The visible outlet of a basin tap needs a holder for its flow insert, one per tap, 20,000 a year. Heights run up the jet's axis from the outlet's face.

- The spout has a 24.2 mm plain bore up to 9 mm, M24x1 thread from 9 to 14.5 mm, and a flat seat at 16 mm.
- The insert is 19.8 mm across from 1.5 mm up. Its 20.8 mm flange, 3 mm thick, must rest at 10.5 mm, with a 22 × 15 × 3 mm rubber washer above it.
- A flat key turns the holder: two opposite prongs, 1 mm thick, 21.6 mm over their outsides, with 1 N·m.

If the insert clogs, 10 bar acts on the washer's full face. The finish must match a chromed spout and survive descaling.

At 10 bar the washer's face pushes with π/4 × 22² × 1 MPa = 380 N, all of it through the insert's flange into this ring.

I turn it from CW617N tube, then polish and chrome it. The bore is 20 mm and opens to 21 mm at 10.5 mm height, which makes the shoulder for the flange: 380 N / 25.6 mm² = 15 MPa. With the flange there, the washer is squeezed by 0.5 mm.

The M24x1 thread covers the top 3.5 mm, behind a 1.5 mm relief for the threading tool. Below it the outside is plain.

Four notches, 2 mm wide and 1.5 mm deep, are cut in the rim from inside, so the key fits at every quarter turn. They end 0.9 mm short of the 24 mm outside, which stays unbroken.

CAD program (CadQuery, mm):

```python
"""Aerator sleeve."""

import cadquery as cq

AERATOR_D = 24
SLEEVE_L = 13
SLEEVE_BORE = 20
SLEEVE_PLAIN = 8
SLEEVE_OUTLINE = [(AERATOR_D - 0.6, 0), (AERATOR_D, 0.3), (AERATOR_D, SLEEVE_L - 0.5), (AERATOR_D - 1, SLEEVE_L)]
NOTCHES, NOTCH_W, NOTCH_R, NOTCH_DEEP = 4, 2, 11.1, 1.5
SLEEVE_RELIEF = (22.6, SLEEVE_PLAIN, 1.5)
FLANGE_D = 21
FLANGE_Z = 10.5


def turned(outline):
    """The solid inside a line of (diameter, z) points."""
    points = [(0, outline[0][1]), *((d / 2, z) for d, z in outline), (0, outline[-1][1])]
    return cq.Workplane("XZ").polyline(points).close().revolve(360, (0, 0, 0), (0, 1, 0))


def groove(d, z, width):
    return cq.Workplane("XY", origin=(0, 0, z)).circle(d / 2 + 5).circle(d / 2).extrude(width)


notches = (
    cq.Workplane("XY")
    .polarArray(NOTCH_R - NOTCH_W, 0, 360, NOTCHES)
    .slot2D(2 * NOTCH_W, NOTCH_W)
    .extrude(NOTCH_DEEP)
)

result = (
    turned(SLEEVE_OUTLINE)
    .cut(groove(*SLEEVE_RELIEF))
    .faces(">Z")
    .workplane(origin=(0, 0, SLEEVE_L))
    .cboreHole(SLEEVE_BORE, FLANGE_D, SLEEVE_L - FLANGE_Z)
    .cut(notches)
)
```
